Pedestal of a table-top robot arm, 1,500 a year, used indoors. Heights count from the table, positions from the shoulder axis.
- Table: four M10 bolts on a 150 mm square; two Ø6 dowels at x ±75, 45 in front of the axis.
- On top: a gear unit with a Ø147 × 11 flange seated at 276, a Ø115 body below it, and twelve M5 screws on Ø132, 10 mm engaged. A Ø157 ring clamps the flange from above.
- The motor under the gear, up to Ø112, goes in from above and reaches down to 138. A 20 mm cable bundle loops below it, down to 23.
- Rear: a tray-shaped connector plate, 156 wide, from 3 to 277 high, its inner face 143 behind the axis. Six M4 screws at x ±64, heights 45, 141 and 237. Its 6 mm foam seal is squeezed to 4.
- An M4 earth point inside.
- Loads: 250 N m slewing, 250 N m tilting.
- Footprint at most 210 × 300.

The job is a stiff hollow column with a large rear opening, so I cast it in A356 in a gravity die round a sand core, then mill and paint it. The front is round, 80 mm in radius, and the core leaves a wall of 10 to 11 mm. The sides run back flat to a 150 × 268 rim at 139, which enters the tray and leaves the foam its 4 mm. A 116 × 226 hatch gives hands and cables room.

The deck under the gear is 14 mm thick, enough for the M5 threads. The casting stops at 286.8, 0.2 below the flange's top, so the ring clamps the gear and not the base.

The flat sides cover the rear table bolts, so a scoop over each lets a wrench in. At 250 N m each bolt, 106 mm from the axis, takes 250 / (4 × 0.106) = 590 N sideways. The foot is 185 wide, and a 2 mm relief of Ø125 under it makes it stand on its rim.

The part in CadQuery (millimetres):

```python
"""Base."""

import math
import cadquery as cq

CLEAR = {3: 3.4, 4: 4.5, 5: 5.5, 6: 6.6, 10: 11}
REAM_OVER = 1
LEAD_IN = 0.5  # chamfer at the mouths of the gear unit's bores
SHEET = 2
FOOT_W, FOOT_H = 185, 24
FOOT_DRAFT = 1.5  # the tops of foot and column fall away from the die's parting
DATUM_W, DATUM_Y = 87, -92  # machined pad at the front of the foot
BOLT_SQUARE, BOLT_SEAT = 150, 20.5  # four M10 to the table
SEAT_X, SEAT_D, SEAT_H = 104, 80, 6  # the bolt seats are arcs, milled in from the sides
RELIEF_D, RELIEF_H, TIE_SQUARE = 125, 2, 48  # the foot stands on its rim; tooling holes in the floor
FOOT_DOWELS, FOOT_DOWEL_D, FOOT_DOWEL_DEPTH = [(-75, -45), (75, -45)], 6, 10
COLUMN_R, COLUMN_TOP_R, COLUMN_H, COLUMN_BLEND = 80, 79.2, 283, 2
BASE_REAR, BASE_FLOOR, BASE_ROOM_R, BASE_CEILING = 128, 14, 69, 272
BASE_DECK, BASE_FRAME = 262, 13  # underside of the reducer's seat, depth of the rear frame
HATCH_W, HATCH_Z = 116, (28, 254)
SCOOP_X, SCOOP_H, SCOOP_BLEND = 55, 105, 4  # room for a torque wrench on the rear bolts
RING_D = 157
RING_Z = 287
BASE_TOP = RING_Z - 0.2  # the ring clamps the reducer's flange, clear of the casting
PAN_W = 156
PAN_Z = (3, 277)
PAN_DEPTH = 16.5
PAN_GAP = 0.5
PAN_SCREWS = [(x, z) for x in (-64, 64) for z in (45, 141, 237)]
GASKET_SQUEEZED = 4
RIM_PLAY = 1
RIM_R = 3
PAN_FACE = BASE_REAR + PAN_GAP + PAN_DEPTH
RIM_FACE = PAN_FACE - SHEET - GASKET_SQUEEZED
RIM_SIZE = (PAN_W - 2 * (SHEET + RIM_PLAY), PAN_Z[1] - PAN_Z[0] - 2 * (SHEET + RIM_PLAY))
SHOULDER_FLANGE, SHOULDER_FLANGE_T, SHOULDER_BODY = 147, 11, 115
SHOULDER_PCD, SHOULDER_SCREW = 132, 5
REDUCER_SCREWS = 12
J1_SEAT = RING_Z - SHOULDER_FLANGE_T
EARTH_BASE = (44, 0)


def tan(degrees):
    return math.tan(math.radians(degrees))


def turned(profile):
    """A body of revolution about z from (diameter, z) corners."""
    return (
        cq.Workplane("XZ")
        .polyline([(d / 2, z) for d, z in profile])
        .close()
        .revolve(360, (0, 0, 0), (0, 1, 0))
    )


def seat(d, depth):
    """Cutter for a bore that goes down from z = 0, with its lead-in."""
    return turned([(0, 0), (d + 2 * LEAD_IN, 0), (d, -LEAD_IN), (d, -depth), (0, -depth)])


def ream_drill(d):
    return round(d - 0.2, 1)


def reamed(d, depth):
    """Cutter for a blind dowel hole that goes down from z = 0."""
    drill, bottom = ream_drill(d), depth + REAM_OVER
    return turned([(0, 0), (d, 0), (d, -depth), (drill, -depth), (drill, -bottom), (0, -bottom - drill / 2 * tan(20))])


def level(z):
    return cq.Workplane("XY", origin=(0, 0, z))


def column_outline(r, z, rear):
    return (
        level(z)
        .moveTo(-r, 0)
        .threePointArc((0, -r), (r, 0))
        .lineTo(r, rear)
        .lineTo(-r, rear)
        .close()
    )


def gable(z, draft, reach=200):
    """All that lies above two faces which fall away from the die's parting at x = 0."""
    eaves = z - reach * tan(draft)
    return (
        cq.Workplane("XZ")
        .polyline([(-reach, eaves), (0, z), (reach, eaves), (reach, z + 50), (-reach, z + 50)])
        .close()
        .extrude(reach, both=True)
    )


def scoop_outline(x, half, top, r=8):
    y = BOLT_SQUARE / 2
    return (
        cq.Workplane("YZ", origin=(x, 0, 0))
        .moveTo(y - half, 0)
        .lineTo(y + half, 0)
        .lineTo(y + half, top - r)
        .tangentArcPoint((y + half - r, top), relative=False)
        .lineTo(y - half + r, top)
        .tangentArcPoint((y - half, top - r), relative=False)
        .close()
    )


def bolt_scoop(grow=0):
    """The hollow over a rear bolt; grown, the wall behind it."""
    inner = scoop_outline(SCOOP_X - grow, 17 + grow / 2, SCOOP_H + grow / 2)
    outer = scoop_outline(COLUMN_R + 4, 38 + 1.3 * grow, SCOOP_H + 18 + 1.3 * grow)
    return (
        cq.Workplane(obj=cq.Solid.makeLoft([inner.val(), outer.val()]))
        .edges("<X")
        .filter(lambda e: e.Center().z > 1)
        .fillet(SCOOP_BLEND)
        .mirror("YZ", union=True)
    )


def base_outside():
    """The base as the die shapes it."""
    rear, half = RIM_FACE, FOOT_W / 2
    side = [
        (DATUM_W / 2, DATUM_Y),
        (DATUM_W / 2 + 3, DATUM_Y + 2),
        (half, DATUM_Y + 4),
        (half, BASE_REAR - 16),
        (half - 4 - (rear - BASE_REAR) / 4, rear),
    ]
    foot = (
        cq.Workplane("XY")
        .polyline(side + [(-x, y) for x, y in reversed(side)])
        .close()
        .extrude(FOOT_H + 1)
        .edges("|Z")
        .filter(lambda e: abs(e.Center().x) > half - 0.1 and e.Center().y < 0)
        .fillet(12)
        .edges("|Z")
        .filter(lambda e: abs(e.Center().x) > half - 0.1 and e.Center().y > 0)
        .fillet(10)
        .cut(gable(FOOT_H, FOOT_DRAFT))
    )
    foot = (
        foot.edges()
        .filter(
            lambda e: e.BoundingBox().zmin > FOOT_H / 2
            and abs(e.Center().x) > half / 2 + 5
            and e.Center().y < rear - 1
        )
        .fillet(1.5)
    )

    bottom = column_outline(COLUMN_R, BASE_FLOOR, rear)
    top = column_outline(COLUMN_TOP_R, COLUMN_H + 1, rear)
    column = (
        cq.Workplane(obj=cq.Solid.makeLoft([bottom.val(), top.val()]))
        .cut(gable(COLUMN_H, FOOT_DRAFT))
        .edges()
        .filter(
            lambda e: e.BoundingBox().zmin > COLUMN_H - 5
            and abs(e.Center().x) > 1
            and e.Center().y < rear - 1
        )
        .fillet(5)
        .union(level(BASE_DECK).circle(RING_D / 2).extrude(BASE_TOP - BASE_DECK))
        .cut(bolt_scoop())
    )
    # mouths of the scoops
    column = (
        column.edges()
        .filter(lambda e: abs(e.Center().x) > COLUMN_R - 2 and FOOT_H < e.Center().z < SCOOP_H + 18)
        .fillet(SCOOP_BLEND)
    )
    # where the column stands on the foot
    return (
        column.union(foot)
        .edges(
            cq.selectors.BoxSelector(
                (-COLUMN_R - 2, -COLUMN_R - 1, FOOT_H - 3),
                (COLUMN_R + 2, rear - 1, FOOT_H + 0.5),
            )
        )
        .fillet(COLUMN_BLEND)
    )


def base_room(reach=1):
    """The sand core: the hollow, and the rear hatch out to reach behind the base."""
    hatch = (
        cq.Workplane("XZ", origin=(0, RIM_FACE + reach, sum(HATCH_Z) / 2))
        .rect(HATCH_W, HATCH_Z[1] - HATCH_Z[0])
        .extrude(reach + BASE_FRAME + 1)
        .edges("|Y")
        .fillet(10)
    )
    return (
        column_outline(BASE_ROOM_R, BASE_FLOOR, RIM_FACE - BASE_FRAME)
        .extrude(BASE_CEILING - BASE_FLOOR)
        .edges("<Z or >Z")
        .fillet(4)
        .cut(
            turned([
                (0, BASE_DECK),
                (2 * COLUMN_R, BASE_DECK),
                (2 * (COLUMN_R + 12), BASE_DECK + 12),
                (0, BASE_DECK + 12),
            ])
        )
        .cut(bolt_scoop(COLUMN_R - BASE_ROOM_R - 2))
        .union(hatch)
    )


def foot_relief(reach=1):
    mouth = RELIEF_D + 2 * (RELIEF_H + reach) * tan(15)
    return turned([(0, RELIEF_H), (RELIEF_D, RELIEF_H), (mouth, -reach), (0, -reach)])


rim = (
    cq.Workplane("XZ", origin=(0, RIM_FACE, sum(PAN_Z) / 2))
    .rect(*RIM_SIZE)
    .extrude(RIM_FACE - BASE_REAR + BASE_FRAME)
    .edges("|Y")
    .fillet(RIM_R)
)

base = (
    base_outside()
    .cut(cq.Workplane("XZ", origin=(0, BASE_REAR, 0)).rect(400, 800).extrude(-50))
    .union(rim)
    .cut(base_room())
)

# the reducer's seat
base = (
    base.cut(seat(SHOULDER_FLANGE + 0.6, BASE_TOP - J1_SEAT).translate((0, 0, BASE_TOP)))
    .cut(seat(SHOULDER_BODY, J1_SEAT - BASE_DECK + 1).translate((0, 0, J1_SEAT)))
    .cut(
        level(J1_SEAT)
        .polarArray(SHOULDER_PCD / 2, 0, 360, REDUCER_SCREWS)
        .circle(SHOULDER_SCREW / 2)
        .extrude(-(J1_SEAT - BASE_DECK + 1))
    )
)

# the foot
base = (
    base.cut(level(BOLT_SEAT).rarray(2 * SEAT_X, BOLT_SQUARE, 2, 2).circle(SEAT_D / 2).extrude(SEAT_H))
    .cut(foot_relief())
    .cut(level(0).rarray(TIE_SQUARE, TIE_SQUARE, 2, 2).circle(CLEAR[6] / 2).extrude(BASE_FLOOR))
    .cut(level(0).center(*EARTH_BASE).circle(4 / 2).extrude(BASE_FLOOR))
    .cut(level(0).rarray(BOLT_SQUARE, BOLT_SQUARE, 2, 2).circle(CLEAR[10] / 2).extrude(BOLT_SEAT))
)
dowel_hole = reamed(FOOT_DOWEL_D, FOOT_DOWEL_DEPTH).rotate((0, 0, 0), (1, 0, 0), 180)
for x, y in FOOT_DOWELS:
    base = base.cut(dowel_hole.translate((x, y, 0)))

# the pan's screws
base = base.cut(
    cq.Workplane("XZ", origin=(0, RIM_FACE, 0))
    .pushPoints(PAN_SCREWS)
    .circle(4 / 2)
    .extrude(BASE_FRAME + 1)
)

result = base
```
